This is the belly plate of a 20 g furry robot mouse, 300,000 a year, which slides on tiled floors on its front end. With y from the nose tip, x to the left and z from the floor, it holds two 11.6 × 5.4 mm cells at x ±6.45, y 32.8, their contacts at z 9.9, a board at z 11.4, a gear case screwed at (1.9, 51.8), a 3.2 mm button at (−7.4, 22.6) and a swinging toe on a 1 mm pin at (9.6, 21.8, z 7), and it clears 14 × 2.6 mm wheels at (±9.6, 48). The body shell clamps a 1 mm cloth hem on it at z 2.5, screwed at (0, 6.2) and (7, 56.9); the cell door, hooked at y 40 and screwed at (0, 24.8), must hold 50 N.

So many neighbours meet here that one ABS moulding is the cheapest way to keep them in line. ABS also stakes well, so studs hold the board and contacts without screws.

The plate is 1 mm thick and 1.5 mm off the floor. Under the nose a hollow dome of 12 mm radius touches down at y 14.6 and rides over tile joints. The cell pockets are 11.9 mm at their narrow end, with polarity signs in the roof. Lips 1.9 mm high locate the shell, and the wheel slots leave 0.5 mm on each side.

A 50 N pull at one cell puts about 25 N on the door's screw and 30 N on the nearer hook. The hook bears on the 1 mm plate. The screw's steel nut bears on a 1 mm floor and is staked in from above.

Two cheeks carry the toe's pin. Their hole runs sideways, so the tool needs one slide.

The part in CadQuery (millimetres):

```python
"""Chassis. The rim shows under the fur."""

import math
import cadquery as cq

WALL = 1.0
DRAFT = 1  # degrees
PLAY = 0.1  # between mouldings that sit together
SLIDE = 0.3  # on the diameter, where one moulding moves in another
LEAD_IN, BREAK = 0.3, 0.2  # chamfers of seats, and of edges and small shafts' ends
STUD_D = 1.2
STAKE_H = 0.45
STAKE_D = 2.0
LENGTH = 65
BELLY = 1.5  # floor clearance
RIM = BELLY + WALL  # the top of the chassis plate
FUR = 1.0  # plush with its pile laid flat
SHELL_OUT = FUR + 0.02  # depths under the fur's surface; the rest is glue
SHELL_IN = SHELL_OUT + WALL
CHASSIS_INSET, CHASSIS_EDGE = 0.8, 0.7
LIP_H, LIP_INSET, LIP_Y = 1.9, SHELL_IN + 0.45, (10, 51)
ROWS = [  # y, half width, height of the back, fullness of the section
    (1, 3.6, 6.3, 2.0), (3, 6.4, 9.4, 2.0), (6, 8.8, 12.2, 2.0), (10.5, 11.5, 15.5, 2.0), (15.5, 13.8, 18.1, 2.1),
    (20, 15.2, 19.5, 2.2), (24, 16.1, 21.2, 2.2), (28, 16.8, 22.7, 2.2), (32, 17.3, 23.4, 2.2), (41.5, 18.6, 23.8, 2.25),
    (48, 17.6, 22.9, 2.25), (54, 15.2, 20.7, 2.25), (58.5, 12.2, 17.8, 2.2), (62.5, 7.5, 12.6, 2.1), (64.3, 3.9, 7.6, 2.0)]
BACK_Z = max(row[2] for row in ROWS)
AXLE_Y = 48
TRACK = 19.2
GAP = 0.2
CASE_RIGHT, CASE_LEFT = -5, 3.9  # inside, from the joint face
PIN_D = 1.0
STUB_L = 4
CASE_MOUNT = (1.9, 3.8)  # the screw from the belly: x, behind the axle
CASE_GUIDES, GUIDE_H = [(1, -3.5), (-1, -3.5), (-1, 7.5)], 1.2  # side, behind the axle
WHEEL_WELL = (3.6, 12, 0.4)  # width, length, corner
CELL_H = 5.4
POCKET_D = 11.9
BAY_Y, CELL_PITCH = 32.8, 12.9
CELL_X = (-CELL_PITCH / 2, CELL_PITCH / 2)  # plus up, minus up
DOOR_T, DOOR_R, DOOR_CORNER, DOOR_NECK = 2.1, POCKET_D / 2 - 0.05, 0.9, 10
DOOR_TOP, DOOR_REAR = BELLY + DOOR_T, BAY_Y + 7.1
CELL_Z, ROOF = DOOR_TOP + PLAY, 9.9
DOOR_RECESS = DOOR_T + PLAY  # the door lies on its hooks and its lug, clear of the seat
HOOK_X, HOOK_L = (6.6, 11.4), 1.4
LUG, LUG_R, LUG_POCKET_D, LUG_SEAT = (0, BAY_Y - 8), 3.1, 6.7, 3.1
M2_D = 2
NUT_AF, NUT_H, NUT_BOSS_D = 4, 1.6, 6.6  # ISO 4032 M2
NUT_LIP_D = 3.2
WASHER_T = 0.4
LUG_TOP = LUG_SEAT + WALL + WASHER_T
NUT_Z = LUG_TOP + WALL
STRIP_T = 0.1
STRIP_R = 0.75
CELL_STOP_D, CELL_STOP_R = 1.4, 3.2  # pads that stop a knocked cell before it sets a leaf
SIGN_Y, SIGN_L, SIGN_W, SIGN_H = 3.4, 3, 0.7, 0.3  # the polarity signs in the roof
CONTACT_STUD_D = 1.4
TAB_X = -5.4
TAB_W = 1.2
CONTACT_STUD_X = -3.3
BOARD_Z, BOARD_T, BOARD_Y = 11.4, 0.8, 30.8
BOARD_POSTS, BOARD_REST = [(-9.6, -1.2), (9.6, -2)], (-3, 4)
BUTTON_AT = (-7.4, 22.6)
BUTTON_D = 3.2
GUIDE_TOP = 6.5
FINGER_D, FINGER_DEPTH = 6, 1.1  # the dish in which the button lies sunk
BODY_SCREWS, SCREW_SEAT, SCREW_HEAD_ROOM, SCREW_BOSS_D = [(0, 6.2), (7, 56.9)], 3, 3.5, 5.1
SCREW_D = 1.7
SKID_Y, SKID_R = 14.6, 12  # a dome that rides over the joints of a tiled floor
SPRAG_AT, SPRAG_T, SPRAG_TOE_R, SPRAG_RAKE = (TRACK / 2, 21.8, 7), 1.5, 0.5, 15
SPRAG_HUB_R, SPRAG_CHEEK_R, SPRAG_SWING = 1.2, 1.6, (-17, 12)

MOUNT_SCREW = (CASE_MOUNT[0], AXLE_Y + CASE_MOUNT[1])


def lean(height):
    return abs(height) * math.tan(math.radians(DRAFT))


def post(at, d, foot, tip):
    """A boss or cored hole along z, of diameter d at its tip, with draft toward its foot."""
    way = cq.Vector(0, 0, math.copysign(1, tip - foot))
    return cq.Solid.makeCone(d / 2 + lean(tip - foot), d / 2, abs(tip - foot), cq.Vector(*at, foot), way)


def rod(at, d, z0, z1):
    """A plain round seat or pin along z."""
    return cq.Workplane("XY", origin=(*at, min(z0, z1))).circle(d / 2).extrude(abs(z1 - z0))


def block(xs, ys, zs):
    size = [abs(b - a) for a, b in (xs, ys, zs)]
    return cq.Workplane("XY", origin=(min(xs), min(ys), min(zs))).box(*size, centered=False)


def stud(at, foot, grip, d, head):
    """A stud through a part of thickness grip (negative: downward), as staked."""
    end = foot + grip + math.copysign(STAKE_H, grip)
    return rod(at, d, foot, end).union(rod(at, head, foot + grip, end))


def between(table, y):
    last = len(table) - 1
    k = next((k for k in range(1, last) if table[k][0] > y), last)
    (y0, a), (y1, b) = table[k - 1], table[k]
    return a + (b - a) * (y - y0) / (y1 - y0)


def contour(depth):
    """The half width along y, so deep under the fur's surface."""
    points = [(0, 0), *((row[0], row[1]) for row in ROWS), (LENGTH, 0)]
    line = cq.Edge.makeSpline(
        [cq.Vector(*p) for p in points], tangents=[cq.Vector(0, 1), cq.Vector(0, -1)], scale=False)
    places = [(line.positionAt(k / 400), line.tangentAt(k / 400)) for k in range(401)]
    return [(p.x + depth * t.y, p.y - depth * t.x) for p, t in places]


def stations(depth, count):
    return [LENGTH / 2 - (LENGTH / 2 - depth) * math.cos(math.radians(2 + 176 * k / (count - 1))) for k in range(count)]


def plan(depth, z):
    """The body's outline in plan, so deep under the fur's surface."""
    half = contour(depth)
    side = [(between(half, y), y) for y in stations(depth, 20)[1:-1]]
    points = [(0, depth), *side, (0, LENGTH - depth), *((-x, y) for x, y in side[::-1])]
    return cq.Workplane("XY", origin=(0, 0, z)).spline(points, periodic=True, makeWire=True)


SPRAG_TOE = (SPRAG_AT[2] - SPRAG_TOE_R) / math.cos(math.radians(SPRAG_RAKE))  # from the hub


def sprag_flank(swing, way, z):
    """The y of the sprag's front (-1) or rear (1) flank at height z."""
    slope = math.radians(SPRAG_RAKE + swing) - way * math.asin((SPRAG_HUB_R - SPRAG_TOE_R) / SPRAG_TOE)
    return SPRAG_AT[1] + (SPRAG_AT[2] - z) * math.tan(slope) + way * SPRAG_HUB_R / math.cos(slope)


def hull(workplane, circles, grow=0):
    """The outline of a band round the circles (centre, radius), which are given counter-clockwise."""
    count = len(circles)
    ways = []
    for (a, ra), (b, rb) in zip(circles, circles[1:] + circles[:1]):
        dx, dy = b[0] - a[0], b[1] - a[1]
        ways.append(math.degrees(math.atan2(dy, dx) - math.acos((ra - rb) / math.hypot(dx, dy))))

    def on(k, angle):
        (x, y), r = circles[k % count]
        angle = math.radians(angle)
        return x + (r + grow) * math.cos(angle), y + (r + grow) * math.sin(angle)

    outline = workplane.moveTo(*on(0, ways[-1]))
    for k in range(count):
        turn = (ways[k] - ways[k - 1]) % 360
        outline = outline.threePointArc(on(k, ways[k] - turn / 2), on(k, ways[k])).lineTo(*on(k + 1, ways[k]))
    return outline.close()


def door_block(grow, z):
    """The door's outline, grown all round, as deep as its recess."""
    half, front, rear = CELL_PITCH / 2 + DOOR_R + grow, BAY_Y - DOOR_R - grow, DOOR_REAR + grow
    neck = [(LUG, LUG_R - GAP), ((0, BAY_Y - DOOR_R / 2), DOOR_NECK / 2)]
    return (
        block((-half, half), (front, rear), (z, z + DOOR_RECESS))
        .edges("|Z and <Y").fillet(DOOR_R + grow)
        .edges("|Z and >Y").fillet(DOOR_CORNER + grow)
        .union(hull(cq.Workplane("XY", origin=(0, 0, z)), neck, grow).extrude(DOOR_RECESS))
    )


def skid(wall):
    """The dome under the nose, or the hollow so far inside it."""
    r, top = SKID_R - wall, BELLY + wall
    angle = math.acos((SKID_R - top) / r)
    return (
        cq.Workplane("XZ", origin=(0, SKID_Y, 0))
        .moveTo(0, wall)
        .threePointArc((r * math.sin(angle / 2), SKID_R - r * math.cos(angle / 2)), (r * math.sin(angle), top))
        .lineTo(0, top)
        .close()
        .revolve(360, (0, 0, 0), (0, 1, 0))
    )


BEND_R = STRIP_R + STRIP_T / 2

# they locate the shell, and end beside the tyres
lips = (
    plan(LIP_INSET, RIM).extrude(LIP_H)
    .cut(plan(LIP_INSET + WALL, RIM).extrude(LIP_H))
    .intersect(block((-LENGTH, LENGTH), LIP_Y, (BELLY, BACK_Z)))
    .edges(">Z").chamfer(LEAD_IN)
)
chassis = (
    plan(CHASSIS_INSET, BELLY).extrude(WALL)
    .edges("<Z").fillet(CHASSIS_EDGE)
    .union(lips)
    .union(skid(0))
    .cut(skid(WALL))
)

# what stands on the plate
chassis = chassis.union(door_block(SLIDE / 2 + WALL, RIM))
for x in CELL_X:
    chassis = chassis.union(post((x, BAY_Y), POCKET_D + 2 * WALL, RIM, ROOF + WALL))
chassis = (
    chassis
    .union(post(LUG, LUG_POCKET_D + 2 * WALL, RIM, NUT_Z))
    .union(rod(LUG, NUT_BOSS_D, NUT_Z, NUT_Z + NUT_H + STAKE_H))
    .union(post(BUTTON_AT, BUTTON_D + SLIDE + 2 * WALL, RIM, GUIDE_TOP))
)
for at in (*BODY_SCREWS, MOUNT_SCREW):
    chassis = chassis.union(post(at, SCREW_BOSS_D, RIM, SCREW_SEAT + WALL))
x, y, z = SPRAG_AT
half = (SPRAG_T + SLIDE) / 2
cheeks = (
    hull(cq.Workplane("YZ", origin=(x, 0, 0)), [((y, z), SPRAG_CHEEK_R), ((y, RIM), SPRAG_CHEEK_R + BREAK)])
    .extrude(STUB_L / 2, both=True)
    .intersect(block((-LENGTH, LENGTH), (0, LENGTH), (RIM, BACK_Z)))
)
chassis = (
    chassis
    .union(cheeks)
    .cut(block((x - half, x + half), (y - 2 * SPRAG_HUB_R, y + 2 * SPRAG_HUB_R), (RIM, BACK_Z)))
    .cut(block(
        (x - half, x + half),
        (sprag_flank(SPRAG_SWING[0], -1, RIM), sprag_flank(SPRAG_SWING[1], 1, BELLY)),
        (BELLY, RIM)))
    .cut(cq.Workplane("YZ", origin=(x - STUB_L / 2, y, z)).circle((PIN_D + PLAY) / 2).extrude(STUB_L))
)
for x, y in (*BOARD_POSTS, BOARD_REST):
    chassis = chassis.union(post((x, BOARD_Y + y), 2 * STUD_D, ROOF + WALL, BOARD_Z))
for x, y in BOARD_POSTS:
    chassis = chassis.union(stud((x, BOARD_Y + y), BOARD_Z, BOARD_T, STUD_D, STAKE_D))
for side, y in CASE_GUIDES:
    x = (CASE_LEFT if side > 0 else CASE_RIGHT) + side * (WALL + PLAY / 2)
    side_view = [(0, 0), (WALL, 0), (WALL, GUIDE_H), (LEAD_IN, GUIDE_H), (0, GUIDE_H - LEAD_IN)]
    chassis = chassis.union(
        cq.Workplane("XZ", origin=(x, AXLE_Y + y, RIM))
        .polyline([(side * u, v) for u, v in side_view])
        .close()
        .extrude(WALL / 2, both=True)
    )

# cell bay, door seat and nut pocket
chassis = chassis.cut(door_block(SLIDE / 2, BELLY))
for x in CELL_X:
    chassis = (
        chassis
        .cut(post((x, BAY_Y), POCKET_D, DOOR_TOP, ROOF))
        .cut(block(
            (x - TAB_W / 2 - PLAY, x + TAB_W / 2 + PLAY),
            (BAY_Y + TAB_X - LEAD_IN, BAY_Y + TAB_X + BEND_R),
            (ROOF, ROOF + WALL)))
        .union(stud((x, BAY_Y + CONTACT_STUD_X), ROOF, -STRIP_T, CONTACT_STUD_D, STAKE_D))
    )
    for side in (1, -1):
        chassis = chassis.union(rod((x + side * CELL_STOP_R, BAY_Y), CELL_STOP_D, CELL_Z + CELL_H + PLAY, ROOF))
    chassis = chassis.cut(block(
        [math.copysign(u, x) for u in (HOOK_X[0] - GAP, HOOK_X[1] + GAP)],
        (DOOR_REAR + SLIDE / 2, DOOR_REAR + HOOK_L + GAP),
        (RIM, ROOF)))
# which pole goes in first
signs = cq.Workplane("XY", origin=(0, BAY_Y + SIGN_Y, ROOF))
bars = signs.pushPoints([(x, 0) for x in CELL_X]).rect(SIGN_L, SIGN_W).extrude(-SIGN_H)
upright = cq.Workplane("XY", origin=(CELL_X[0], BAY_Y + SIGN_Y, ROOF)).rect(SIGN_W, SIGN_L).extrude(-SIGN_H)
nut_corners_d = (NUT_AF + PLAY) / math.cos(math.radians(30))
chassis = (
    chassis
    .union(bars.union(upright))
    .cut(post(LUG, LUG_POCKET_D, BELLY, LUG_TOP))
    .cut(rod(LUG, M2_D + GAP, RIM, NUT_Z))
    .cut(cq.Workplane("XY", origin=(*LUG, NUT_Z)).polygon(6, nut_corners_d).extrude(NUT_H))
    .cut(rod(LUG, NUT_LIP_D, NUT_Z, NUT_Z + NUT_H + STAKE_H))
)

# openings
chassis = (
    chassis
    .cut(post(BUTTON_AT, BUTTON_D + SLIDE, BELLY, GUIDE_TOP))
    .cut(cq.Solid.makeCone(FINGER_D / 2, BUTTON_D / 2, FINGER_DEPTH, cq.Vector(*BUTTON_AT, BELLY)))
)
for at in (*BODY_SCREWS, MOUNT_SCREW):
    chassis = (
        chassis
        .cut(post(at, SCREW_HEAD_ROOM, BELLY, SCREW_SEAT))
        .cut(rod(at, SCREW_D + GAP, SCREW_SEAT, SCREW_SEAT + WALL))
    )
width, length, corner = WHEEL_WELL
for x in (TRACK / 2, -TRACK / 2):
    chassis = chassis.cut(
        cq.Workplane("XY", origin=(x, AXLE_Y, BELLY))
        .rect(width, length)
        .extrude(WALL)
        .edges("|Z").fillet(corner)
    )

result = chassis
```
